- Fitters switch a 400 V breaker with this handle. It must take 120 N at its tip, and shield the hand from the live steel lever that it sits on.
- All sizes are from the lever's pivot. The lever's top is a flat bridge, 14 mm long and 2 mm thick, centred 4.2 mm ahead, with its outer face 38.2 mm out. Spring hooks leave 15 mm of width between them.
- The lever swings from 26° ahead (ON) to 4° behind.
- The cover's slot is 14 mm wide and runs from 7.9 mm behind to 27.6 mm ahead, about 45.6 mm out. At its front end the cover's upper edge is 48.2 mm out. Under it the cover is hollowed to a radius of 45.8 mm over 19.7 mm of width, and 42.9 mm over 33.7 mm.
- Sideways, the leakage path from the slot's edge must be at least 12.5 mm.
- The handle is lowered straight down with the cover while the lever leans 26°.
- The tip may reach 79 mm out.
- 60,000 a year.

A hand holds this part right above live steel, so it must insulate, resist flame and not snap. Glass-filled nylon, PA6-GF30 V0, does all three and can be injection moulded in one piece.

- **Grip:** 13.4 x 8.2 mm at its root, to pass the 14 mm slot, with its tip 66.5 mm from the pivot. The root sees 120 x 20.4 / 131 = 19 MPa. It is cored from below, which keeps its walls at about 2 to 3 mm. Grip and core stand 0.3 mm behind the handle's centre line, which leaves 0.3 mm to the cover's upper edge at ON. On the centre line the front face would have no gap there, and the cover might stop it before the lever reaches 26°. The 13.6 x 9 mm collar at the grip's root stays centred, as it has only 0.2 mm to the slot's rear edge when the lever is 4° behind.
- **Skirt:** curved about the pivot at 45.5 mm radius, so it runs 0.3 mm under the cover and closes the slot at both ends of the swing.
- **Flanges:** they widen the skirt to 33 mm, one step lower. From the slot's edge the path is 2.5 + 2.9 + 7 + 1.3 = 13.7 mm.
- **Saddle:** two jaws grip the bridge front and rear, and the cover keeps them down. Their inner faces flare at 27°, so they slide over the bridge while it leans 26°.

CAD program (build123d, mm):

```python
"""Handle."""

from build123d import *

DRAFT = 0.5
LEAN = 26
LEVER_T = 2
BRIDGE_R = 36.2
BRIDGE_Y = 4.2
BRIDGE_W = 14
SKIRT_R, SKIRT_W, SKIRT_Y, FLANGE_R, FLANGE_W, HANDLE_R = 45.5, 19, (-28.3, 31), 42.6, 33, 66.5
GRIP_Y = -0.3  # keeps the grip off the cover's upper edge at ON


def outline(*corners, r=0):
    """A polygon of (x, y) or (x, y, radius); r rounds the corners that name no radius."""
    with BuildSketch() as plan:
        Polygon(*[c[:2] for c in corners], align=None)
        for x, y, radius, *_ in [(*c, r) for c in corners]:
            if radius:
                fillet(plan.vertices().sort_by_distance((x, y, 0))[0], radius)
    return plan.sketch


def rect(x0, x1, y0, y1, r=0):
    (x0, x1), (y0, y1) = sorted((x0, x1)), sorted((y0, y1))
    return outline((x0, y0), (x1, y0), (x1, y1), (x0, y1), r=r)


def pad(w, h, at=(0, 0), r=0):
    return rect(at[0] - w / 2, at[0] + w / 2, at[1] - h / 2, at[1] + h / 2, r)


def discs(d, *centres):
    with BuildSketch() as plan:
        with Locations(*centres or [(0, 0)]):
            Circle(d / 2)
    return plan.sketch


def prism(plan, start, end, mode=Mode.ADD, plane=Plane.XY):
    extrude(plane.offset(start) * plan, end - start, dir=plane.z_dir, mode=mode)


def drafted(plan, start, end, mode=Mode.ADD, plane=Plane.XY, angle=DRAFT):
    """Extrudes a plan that narrows from start to end, as a mould needs it."""
    solids = [Solid.extrude(face, (0, 0, end - start)) for face in plan.faces()]
    add([plane.offset(start) * s.draft(s.faces().sort_by(Axis.Z)[1:-1], Plane.XY, angle if end > start else -angle) for s in solids], mode=mode)


CUT = Mode.SUBTRACT

x = SKIRT_W / 2  # flanges under the cover make the leakage path from the slot's edge 13.7 long
half = [(x - 0.1, SKIRT_R), (x, FLANGE_R), (FLANGE_W / 2, FLANGE_R), (FLANGE_W / 2, FLANGE_R - 1.3), (x - 1.3, FLANGE_R - 1.3), (x - 1.5, SKIRT_R - 2)]
with BuildPart() as handle:
    revolve(Plane.XZ * outline(*half[::-1], *[(-x, r) for x, r in half]), Axis.X)
    prism(rect(-FLANGE_W, FLANGE_W, *SKIRT_Y), 0, HANDLE_R, Mode.INTERSECT)
    drafted(pad(13.4, 8.2, (0, GRIP_Y), 1.3), SKIRT_R - 1.5, HANDLE_R, angle=2)
    chamfer(handle.edges().group_by(Axis.Z)[-1], 0.4)
    drafted(pad(13.6, 9, r=0.5), SKIRT_R - 1.5, SKIRT_R + 0.6)
    with Locations((0, BRIDGE_Y)):  # saddle on the lever's bridge
        with BuildPart(mode=Mode.PRIVATE) as saddle:
            drafted(pad(11, BRIDGE_W + 5.6), SKIRT_R, BRIDGE_R - 0.5)
            prism(discs(2 * SKIRT_R - 2, (-BRIDGE_Y, 0)), -x, x, Mode.INTERSECT, Plane.YZ)
            drafted(pad(16, BRIDGE_W + 2.65), BRIDGE_R - 0.5, BRIDGE_R + LEVER_T, CUT, angle=LEAN + 1)
            drafted(pad(7.6, BRIDGE_W), BRIDGE_R + LEVER_T, SKIRT_R, CUT)
        add(saddle.part)
    drafted(pad(7.4, 3.8, (0, GRIP_Y), 1), SKIRT_R - 3, HANDLE_R - 2.5, CUT, angle=1.5)

result = handle.part
```
